Please draw the rod for the cylinders that close the waste grab. Bore is 63, stroke 300, and the relief valve opens at 160 bar. Pushing closes the grab: that is 50 kN. Pulling is 34 kN if the rod is 36 thick, the size for which the gland (36.1 bore), seal and wiper are already ordered.

From the piston's rod-side face, the flat of the outer eye, to which the rod is welded, is 487 away. The piston offers a blind M24 × 2 thread, 40 deep. At full stroke the cylinder measures 930 between its pins. The rod's outside meets grit and wet waste each time it moves. Yearly need: 72.

Buckling comes first. Taking the bare 36 rod over the whole 930 between pins, Euler's load is 198 kN, four times the push. So strength doesn't call for an alloy, and S355 welds readily to the eye.

The rod is turned and ground. It is hard-chromed against grit once the eye is on, so the welding heat can't spoil the chrome.

The 36 part is 487 long and ends in a flat face, chamfered by 1, for the weld. At the other end an M24 × 2 thread, 36 long, stays 4 short of the piston's blind hole, so the shoulder seats first. That shoulder takes the push at about 110 MPa and spares the thread.

A relief groove, 21 in diameter, lets the thread run out. It is the weakest section: 34,000/346 = 98 MPa in pulling.

The part in build123d (millimetres):

```python
"""Piston rod."""

from build123d import *

CYLINDER_L = 930
ROD_D = 36
STROKE = 300
EYE_FLAT = 28
PISTON_HOME = 50
PISTON_L = 65
GLAND_FROM = PISTON_HOME + PISTON_L + STROKE


def outline(*corners):
    """A polygon; a third number rounds that corner."""
    with BuildSketch() as sketch:
        Polygon(*[c[:2] for c in corners], align=None)
        for x, y, r in [c for c in corners if len(c) == 3]:
            fillet(sketch.vertices().sort_by_distance((x, y, 0))[0], r)
    return sketch.sketch


def groove(d0, d1, z0, z1):
    revolve(Plane.XZ * outline((d0 / 2, z0), (d1 / 2, z0), (d1 / 2, z1), (d0 / 2, z1)), Axis.Z, mode=Mode.SUBTRACT)


def turn(start, outside, inside=(), edge=1):
    """Revolves steps (diameter, up to z) that begin at z = start; outer corners get a lead-in chamfer."""
    def side(steps):
        return [p for (d, z), z0 in zip(steps, [start] + [s[1] for s in steps]) for p in (Vector(d / 2, z0), Vector(d / 2, z))]

    points, corners = side(outside) + side(inside or [(0, outside[-1][1])])[::-1], []
    for a, b, c in zip(points[-1:] + points, points, points[1:] + points[:1]):
        size = min(edge, (a - b).length / 2 - 0.2, (c - b).length / 2 - 0.2)
        broken = b.X > 0 and (b - a).cross(c - b).Z > 0 and size >= 0.29
        corners += [b + (a - b).normalized() * size, b + (c - b).normalized() * size] if broken else [b]
    revolve(Plane.XZ * outline(*[(p.X, p.Y) for p in corners]), Axis.Z)


ROD_THREAD = 24
ROD_THREAD_L = 36

with BuildPart() as rod:
    turn(-ROD_THREAD_L, [(ROD_THREAD, 0), (ROD_D, CYLINDER_L - EYE_FLAT - GLAND_FROM)])
    groove(ROD_THREAD - 3, ROD_THREAD + 1, -5, 0)

result = rod.part
```
